- Takes the drive from a music box's crank to its drum, 45 crank turns to one. Turned backward, it must slip before the comb is hurt.
- Datum: the drum's axis; z to the rear, in mm.
- Worm: right hand, single start, 2 across, lead 0.942. Groove 0.45 deep, 0.45 wide at its floor, with 14.5 degree flanks. Its axis crosses at 90 degrees, 7.55 away, at z = 13.
- Axle: 2.5 across, free to turn in this part. Thrust faces at z = 10.47 and 15.
- Drum: a cup 9 wide at its mouth, z = 10.3, with a 4.4 spindle inside. At its floor, z = -5.2, is a ratchet ring 2.4 deep: 14 teeth with 0.4 steps, their flats 3.9 from the axis and their driving faces 1.7 from it. Forward is anticlockwise, seen from the rear.
- Torque: 20 N·mm forward; slip at about 2 N·mm backward.
- 100,000 a year.

Forty-five teeth on the worm's lead make module 0.3 and a 13.5 mm pitch circle. The teeth are straight, so a plain mould can release them. They are thinned to 0.42 mm to pass the worm's slanted groove, and they mesh 0.4 mm deep.

Wheel and clutch are one moulding in black acetal, springy and slippery enough for both jobs. Two opposite pawls, 15.4 mm long, reach down into the cup. They are 0.8 mm thick toward the axis and 2.2 mm wide at the tip, so they are stiff in the driving direction and soft inward. Clicking over a 0.4 mm step strains them about 1.5 x 1.1 x 0.4 / 15.4², or 0.3%. By sum they slip at about 0.7 N·mm, not 2: as they climb, they press outward with about 0.25 N each, on an arm of about 1.4 mm with friction, and 2 x 0.25 x 1.4 = 0.7. That is easier on the comb, but lighter than asked, so the part as drawn misses the brief. The pawls must grow inward to 1.4 times their thickness, 1.12 mm at the tip and 1.54 mm at the root: stiffness goes with the cube, and 1.4³ x 0.7 = 1.9 N·mm. The strain then rises to about 0.4%, and a tip bent in by 0.4 mm stands 3.82 - 1.12 - 0.4 = 2.3 mm from the axis, still clear of the spindle's 2.2 mm radius. The slipping torque is still to be measured. Being opposite, they push as a pure couple.

The bore is reamed to 2.53 mm. A recess round the hub keeps the walls near 1.2 mm. The flange that carries the pawls stays 0.5 mm clear of the worm.

CAD program (FreeCAD, mm):

```python
"""Worm wheel. It runs on the axle; its two pawls are leaves, stiff on edge, that reach down to the ratchet."""

import FreeCAD as App
import Part
from FreeCAD import Vector
from math import acos, cos, pi, radians, sin, tan

MODULE, PRESSURE_ANGLE = 0.3, 14.5
WHEEL_TEETH, WHEEL_TOOTH_W = 45, 0.42  # straight teeth, which leave a plain mould, thinned for the worm's lead angle
ADDENDUM, DEDENDUM = 0.2, 0.25
WHEEL_R = MODULE * WHEEL_TEETH / 2
RIM_Y = 8.6
SEAM_ANGLE = 179  # degrees back from +x to the tooth that is drawn at the worm
CAP_T = 1.7
FLANGE_D = 15.4
FLANGE_BACK = 11.5
RIM_BACK = RIM_Y + CAP_T
PLASTIC_WALL = 1.2
PLASTIC_R = 0.5
AXLE_D = 2.5
AXLE_BORE = AXLE_D + 0.03
THRUST_Y = 15
RATCHET_ROOT = (3.9, 1.7)
PAWL_T, PAWL_ROOT_T, PAWL_W, PAWL_ROOT_W, PAWL_TIP_Y = 0.8, 1.1, 2.2, 3.6, -4.9
PAWL_PLAY = (0.08, 0.04)  # at the tip's side, and at its driving edge
WHEEL_BACK, HUB_D, FLANGE_GAP = 14.5, 5, 0.2
FLANGE_Y = RIM_BACK + FLANGE_GAP
DRAFT = 1
EDGE_BREAK = 0.2


def flank(r):
    """The angle from a tooth's middle to its involute flank, at radius r."""
    alpha = radians(PRESSURE_ANGLE)
    roll = acos(min(WHEEL_R * cos(alpha) / r, 1))
    return WHEEL_TOOTH_W / 2 / WHEEL_R + tan(alpha) - alpha - tan(roll) + roll


def polar(r, angle):
    return Vector(r * cos(angle), r * sin(angle), FLANGE_BACK)


root_r = WHEEL_R - DEDENDUM
tip_r = WHEEL_R + ADDENDUM
root, middle, tip = [flank(r) for r in (root_r, WHEEL_R, tip_r)]
pitch = 2 * pi / WHEEL_TEETH
start = -radians(SEAM_ANGLE)

edges = []
for i in range(WHEEL_TEETH):
    a = start + i * pitch
    edges += [
        Part.Arc(polar(root_r, a - root), polar(WHEEL_R, a - middle), polar(tip_r, a - tip)).toShape(),
        Part.LineSegment(polar(tip_r, a - tip), polar(tip_r, a + tip)).toShape(),
        Part.Arc(polar(tip_r, a + tip), polar(WHEEL_R, a + middle), polar(root_r, a + root)).toShape(),
        Part.Arc(polar(root_r, a + root), polar(root_r, a + pitch / 2), polar(root_r, a + pitch - root)).toShape(),
    ]
teeth = Part.Face(Part.Wire(edges)).extrude(Vector(0, 0, WHEEL_BACK - FLANGE_BACK))

sections = []
for z, t, w in (PAWL_TIP_Y, PAWL_T, PAWL_W), (FLANGE_Y, PAWL_ROOT_T, PAWL_ROOT_W):
    grow = (t - PAWL_T) / 2
    x = RATCHET_ROOT[0] - PAWL_PLAY[0] + grow - t / 2
    y = RATCHET_ROOT[1] - PAWL_PLAY[1] + grow - w / 2
    corners = [
        Vector(x - t / 2, y - w / 2, z),
        Vector(x + t / 2, y - w / 2, z),
        Vector(x + t / 2, y + w / 2, z),
        Vector(x - t / 2, y + w / 2, z),
    ]
    sections.append(Part.makePolygon(corners + corners[:1]))
pawl = Part.makeLoft(sections, True, True)

# The recess between hub and teeth, drafted and rounded at its floor
draft = (WHEEL_BACK - FLANGE_BACK) * tan(radians(DRAFT))
profile = [
    Vector(HUB_D / 2, 0, WHEEL_BACK),
    Vector(root_r - PLASTIC_WALL, 0, WHEEL_BACK),
    Vector(root_r - PLASTIC_WALL - draft, 0, FLANGE_BACK),
    Vector(HUB_D / 2 + draft, 0, FLANGE_BACK),
]
recess = Part.Face(Part.makePolygon(profile + profile[:1])).revolve(Vector(0, 0, 0), Vector(0, 0, 1), 360)
recess = recess.makeFillet(PLASTIC_R, [e for e in recess.Edges if abs(e.CenterOfMass.z - FLANGE_BACK) < 1e-4])

hub = Part.makeCylinder(HUB_D / 2, THRUST_Y - WHEEL_BACK, Vector(0, 0, WHEEL_BACK))
flange = Part.makeCylinder(FLANGE_D / 2, FLANGE_BACK - FLANGE_Y, Vector(0, 0, FLANGE_Y))
bore = Part.makeCylinder(AXLE_BORE / 2, THRUST_Y - FLANGE_Y + 2, Vector(0, 0, FLANGE_Y - 1))

wheel = flange.fuse(teeth).cut(recess).fuse(hub).cut(bore)
wheel = wheel.fuse(pawl).fuse(pawl.rotated(Vector(0, 0, 0), Vector(0, 0, 1), 180)).removeSplitter()

# The pawls' roots
roots = [
    e for e in wheel.Edges if abs(e.CenterOfMass.z - FLANGE_Y) < 1e-4 and not isinstance(e.Curve, Part.Circle)
]
wheel = wheel.makeFillet(EDGE_BREAK, roots)

result = wheel
Part.show(result)
```
